This cover closes the board end of a servo and carries the free side of a swinging bracket. Measure from the seam, z = 0, toward the rear; the output axis is at x = y = 0.

The case is 40 × 20 mm, from x = -10 to 30, with side lips 29 × 1 × 0.85 mm set in 0.9 mm. Case screws (2 mm, tapping) come in at x = -7.5 and 27.5, y = ±7.5, and reach z = 4.5. A second bracket lies on the rear face at z = 11, with four such screws entering 4 mm at x = 12.5 and 27.5, y = ±7.5.

An idler bush of 5.1 mm bore turns on the axis from z = 12.7 to 15.8, kept on by a 2.5 mm tapping screw and washer. It may push sideways with 63 N.

The board, cut away round the screws, has its rear side at z = 8.2; press it down at x = -3.5, by both side walls. The lead's grommet, 5.8 mm wide, crosses the end wall at x = -10, from z = 1 to 4.2. A tongue on the case, 5.7 mm wide, fills the opening between the seam and the grommet.

Dry rooms; 50,000 a year.

A separate steel pivot would need an insert, so I mould the pivot with the cover in PA6-GF30. The stub is 4.8 mm across and ends at z = 15.95, just past the bush, so the washer clamps on the stub and the bush stays free. With 63 N at the bush's far end, 3.3 mm from the root, bending is about 20 MPa.

The stub stands on a boss 1.5 mm high. With the 1.3 mm roof that would make a thick lump that sinks, so the boss is cored out from inside between four 1 mm ribs.

At the two corners where case and bracket screws share a line, one 1.6 mm hole runs right through. The screw ends stay 2.5 mm apart.

Ledges on the side walls press the board down at x = -3.5. Two more, and a central boss, stand 0.3 mm off it further along. The grommet's notch is open at the seam, so the core shapes it without a slide.

CAD program (build123d, mm):

```python
"""Rear cover. Stands on its seam, z = 0, so its z runs toward the rear."""

import math
from build123d import *

CASE_L = 40
CASE_W = 20
CASE_R = 1.5
AXIS_IN = 10  # from the cable end to the output axis
CASE_MID = CASE_L / 2 - AXIS_IN
REAR_SEAM = 11
SEAM_EDGE = 0.15
BEVEL_H, BEVEL_W, BEVEL_BLEND = 1.5, 0.8, 1
BOSS_D, BOSS_TOP_D, BOSS_H, BOSS_EDGE = 13, 12.4, 1.5, 0.8
CORNER_IN = 2.5  # case screws, from the side and end faces
DRAFT = 0.5
WALL, ROOF = 1.2, 1.3
LIP_L = 29
LIP_H = 1
LIP_IN = 0.9
LIP_PLAY = 0.05
POST_R = 1.95
POST_BLEND = 0.6
FLOOR_BLEND = 0.35
RIB = 1
LEAD_IN = 0.3
PILOT_D = 1.6
PILOT_DEPTH = 4.8
SPARE_X, SPARE_D, SPARE_DEPTH = 9.5, 2.5, 1.6  # blind hole in the rear face
CORNERS = [(CASE_MID + i * (CASE_L / 2 - CORNER_IN), j * (CASE_W / 2 - CORNER_IN)) for i in (-1, 1) for j in (-1, 1)]
FIX_X, FIX_SQUARE = 20, 15
REAR_FIX = [(FIX_X + i * FIX_SQUARE / 2, j * FIX_SQUARE / 2) for i in (-1, 1) for j in (-1, 1)]
IDLER_FACE = -5
STUB_D, STUB_PILOT_D = 4.8, 2
END_PLAY = 0.05
BOARD_Z = 2.8
BOARD_CLEAR = 0.3
LEG_X = -3.5
LEDGE_X, LEDGE_L = 23.5, 1.3
LEAD_Z = 8.4
RELIEF_NECK = (5.8, 3.2)
ON_BASE = (Align.CENTER, Align.CENTER, Align.MIN)
UNDER_TOP = (Align.CENTER, Align.CENTER, Align.MAX)
SLOPE = math.tan(math.radians(DRAFT))


def case_plan(z=0, inset=0):
    with BuildSketch(Plane.XY.offset(z)) as sketch:
        with Locations((CASE_MID, 0)):
            RectangleRounded(CASE_L - 2 * inset, CASE_W - 2 * inset, max(CASE_R - inset, POST_BLEND))
    return sketch.sketch


def corner_plan(z, radius):
    """Four corner pieces, each rounded to this radius about its case screw."""
    with BuildSketch(Plane.XY.offset(z)) as sketch:
        with Locations((CASE_MID, 0)), GridLocations(CASE_L, CASE_W, 2, 2):
            RectangleRounded(2 * (CORNER_IN + radius), 2 * (CORNER_IN + radius), radius)
    return sketch.sketch


def room_plan(z, side_wall, end_wall, post_r):
    """The inside of the case, round the four corner posts."""
    with BuildSketch(Plane.XY.offset(z)) as sketch:
        with Locations((CASE_MID, 0)):
            Rectangle(CASE_L - 2 * end_wall, CASE_W - 2 * side_wall)
        add(corner_plan(0, post_r), mode=Mode.SUBTRACT)
        on_wall = lambda v: abs(v.X - CASE_MID) > CASE_L / 2 - end_wall - 0.01 or abs(v.Y) > CASE_W / 2 - side_wall - 0.01
        fillet(sketch.vertices().filter_by(on_wall), POST_BLEND)
    return sketch.sketch


def lip_plan(z, play=0):
    """The band between the posts in which the case's two side lips lie; with play, it cuts their rebates in the cover."""
    with BuildSketch(Plane.XY.offset(z)) as sketch:
        with Locations((CASE_MID, 0)):
            Rectangle(LIP_L + 2 * play, CASE_W - 2 * (LIP_IN - play))
    return sketch.sketch


def tapered(plan, height, angle=DRAFT):
    """A plan raised along z with drafted sides; it narrows upward, or widens if the angle is negative."""
    with BuildPart() as prism:
        extrude(plan, height, dir=(0, 0, 1))
        sides = prism.faces().filter_by(lambda face: abs(face.normal_at().Z) < 0.5)
        draft(sides, Plane.XY.offset(plan.center().Z), angle)
    return prism.part


def room(plan, height):
    """What a mould's core takes out: drafted, and rounded where it meets the far wall."""
    with BuildPart() as core:
        add(tapered(plan, height))
        fillet(core.faces().sort_by(Axis.Z)[-1].edges(), FLOOR_BLEND)
    return core.part


def side_boss(z, x, y, d):
    """The plan of a boss at x, y that runs into the nearer side wall."""
    wall = math.copysign(CASE_W / 2 - WALL + 0.2, y)
    back = math.copysign(d / 2, y)
    with BuildSketch(Plane.XY.offset(z)) as sketch:
        with BuildLine():
            Polyline((x - d / 2, y), (x - d / 2, wall), (x + d / 2, wall), (x + d / 2, y))
            ThreePointArc((x + d / 2, y), (x, y - back), (x - d / 2, y))
        make_face()
    return sketch.sketch


def rims(part, z, radius):
    """The circular edges of this radius at this height."""
    return part.edges().filter_by(GeomType.CIRCLE).filter_by(lambda e: abs(e.radius - radius) < 0.03 and abs(e.arc_center.Z - z) < 1e-3)


def cover_blank(height):
    """The outside of the cover, standing on its seam: drafted walls, bevelled top and the boss on the axis."""
    with BuildPart() as blank:
        extrude(case_plan(), height, taper=DRAFT)
        top = blank.faces().sort_by(Axis.Z)[-1]
        chamfer(top.edges(), BEVEL_W, BEVEL_H, reference=top)
        fillet(blank.edges().filter_by_position(Axis.Z, height - BEVEL_H - 0.1, height - BEVEL_H + 0.1), BEVEL_BLEND)
        chamfer(blank.faces().sort_by(Axis.Z)[0].edges(), SEAM_EDGE)
        with Locations((0, 0, height)):
            Cone(BOSS_D / 2, BOSS_TOP_D / 2, BOSS_H, align=ON_BASE)
        fillet(blank.faces().sort_by(Axis.Z)[-1].edges(), BOSS_EDGE)
    return blank.part


floor, board = REAR_SEAM - ROOF, REAR_SEAM - BOARD_Z
stub_end = REAR_SEAM - IDLER_FACE - END_PLAY
with BuildPart() as cover:
    add(cover_blank(REAR_SEAM))
    add(room(room_plan(0, WALL, WALL, POST_R), floor), mode=Mode.SUBTRACT)
    extrude(lip_plan(0, LIP_PLAY), LIP_H + LIP_PLAY, mode=Mode.SUBTRACT)
    # Notch for the strain relief
    with BuildSketch(Plane.YZ.offset(-AXIS_IN)):
        depth = REAR_SEAM - LEAD_Z + RELIEF_NECK[1] / 2
        Trapezoid(RELIEF_NECK[0] + 2 * depth * SLOPE, depth, 90 - DRAFT, align=(Align.CENTER, Align.MIN))
    extrude(amount=2 * WALL, both=True, mode=Mode.SUBTRACT)
    # Pilot holes: all four corner ones take case screws from inside; the two at x = 27.5 also take bracket screws from outside
    boss_z = REAR_SEAM - PILOT_DEPTH - RIB
    for x, y in REAR_FIX[:2]:
        add(tapered(side_boss(boss_z, x, y, 2 * POST_R), floor - boss_z, -DRAFT))
    with Locations([(x, y, REAR_SEAM) for x, y in REAR_FIX[:2]]):
        Cylinder(PILOT_D / 2, PILOT_DEPTH, align=UNDER_TOP, mode=Mode.SUBTRACT)
    with Locations(CORNERS):
        Cylinder(PILOT_D / 2, REAR_SEAM, align=ON_BASE, mode=Mode.SUBTRACT)
    chamfer(rims(cover.part, 0, PILOT_D / 2), LEAD_IN)
    # Two ledges press the board down; two more and the boss of the blind hole stand just off it further along
    for x, ledge in ((LEG_X, board), (LEDGE_X, board + BOARD_CLEAR)):
        with Locations([(x, side * (CASE_W / 2 - WALL - LEDGE_L / 2 + 0.1), ledge) for side in (-1, 1)]):
            Box(RIB, LEDGE_L, floor - ledge, align=ON_BASE)
    with Locations((SPARE_X, 0, floor)):
        Cylinder(SPARE_D / 2 + RIB, floor - board - BOARD_CLEAR, align=UNDER_TOP)
    with Locations((SPARE_X, 0, REAR_SEAM)):
        Cylinder(SPARE_D / 2, SPARE_DEPTH, align=UNDER_TOP, mode=Mode.SUBTRACT)
    # The boss is cored out between four ribs
    with BuildSketch(Plane.XY.offset(floor)):
        Circle(BOSS_D / 2 - BOSS_H)
        Circle(STUB_D / 2, mode=Mode.SUBTRACT)
        with PolarLocations(0, 2, angular_range=180):
            Rectangle(BOSS_D, RIB, mode=Mode.SUBTRACT)
    extrude(amount=ROOF, mode=Mode.SUBTRACT)
    # Stub for the idler bush
    with Locations((0, 0, stub_end)):
        Cylinder(STUB_D / 2, stub_end - REAR_SEAM - BOSS_H, align=UNDER_TOP)
        Cylinder(STUB_PILOT_D / 2, stub_end - floor, align=UNDER_TOP, mode=Mode.SUBTRACT)
    chamfer(rims(cover.part, stub_end, STUB_D / 2), LEAD_IN)

result = cover.part
```
